Carries current from a slide-on tool battery to a soldered lead, inside a robot's battery dock. The battery is changed often. Positions are from the front face of the battery's rail when home (y, rearward) and the rail's underside (z, up).

- Battery slot: 2 mm wide, z 1.5 to 8.5. Sprung leaves pinch a blade about 0.75 mm thick at y 5 to 7; the slot is free to y 17.
- A plastic holder, y −14 to −0.6, grips the contact from one side. It must resist 20 N along y without relying on adhesive alone.
- The lead, 16 AWG, comes from the rear underneath the battery. Its joint must lie between z −8 and −2.
- Current: 8.4 A continuous, 12 A for 5 s.
- 240 pieces a year.

Blade and solder joint both point to the rear, one above the other, so the contact becomes a flat C. It needs no bending: the laser cuts it from 0.76 mm C260 brass, which conducts well and solders easily. It is tumbled to take off the burrs and tinned for the sliding contact.

The blade is 6 mm high and reaches 14 mm into the battery, well past the leaves. Its tip is bevelled by 2 × 1.5 mm at both corners to find the slot.

The root is 5 mm wide and joins the arms inside the holder. The gap between the arms hooks round the holder's plastic, which takes the pull.

The tail is 4 mm high, 3 mm below the battery's rail, with a 1.6 mm hole for the lead. The section beside that hole is the smallest: (4 − 1.6) × 0.76 = 1.8 mm². At 12 A that is 6.6 A/mm², for 5 s only.

The model, in build123d:

```python
"""Dock contact, drawn flat: x points to the rear, y up.

x = 0 lies 8 behind the front face of the battery's rail, y = 0 lies 10.5 above the rail's underside.
"""

from build123d import *

BLADE_T = 0.76
BLADE_Z = (-8.5, -2.5)
BLADE_TIP = 6
TAIL_Z_SPAN, TAIL_TIP, TAIL_HOLE, ROOT_Y = (-17.5, -13.5), -3, 1.6, (-18, -13)  # the contact's solder tail and root


def contact_outline():
    """A U, open to the rear: blade above, with a lead-in at its tip, solder tail below."""
    (low, high), (tail_low, tail_high) = BLADE_Z, TAIL_Z_SPAN
    return [(ROOT_Y[0], tail_low), (TAIL_TIP, tail_low), (TAIL_TIP, tail_high), (ROOT_Y[1], tail_high), (ROOT_Y[1], low),
            (BLADE_TIP - 2, low), (BLADE_TIP, low + 1.5), (BLADE_TIP, high - 1.5), (BLADE_TIP - 2, high), (ROOT_Y[0], high)]


def tail_hole():
    return TAIL_TIP - 2, sum(TAIL_Z_SPAN) / 2


with BuildPart() as contact:
    with BuildSketch():
        Polygon(*contact_outline(), align=None)
        with Locations(tail_hole()):
            Circle(TAIL_HOLE / 2, mode=Mode.SUBTRACT)
    extrude(amount=BLADE_T)

result = contact.part
```
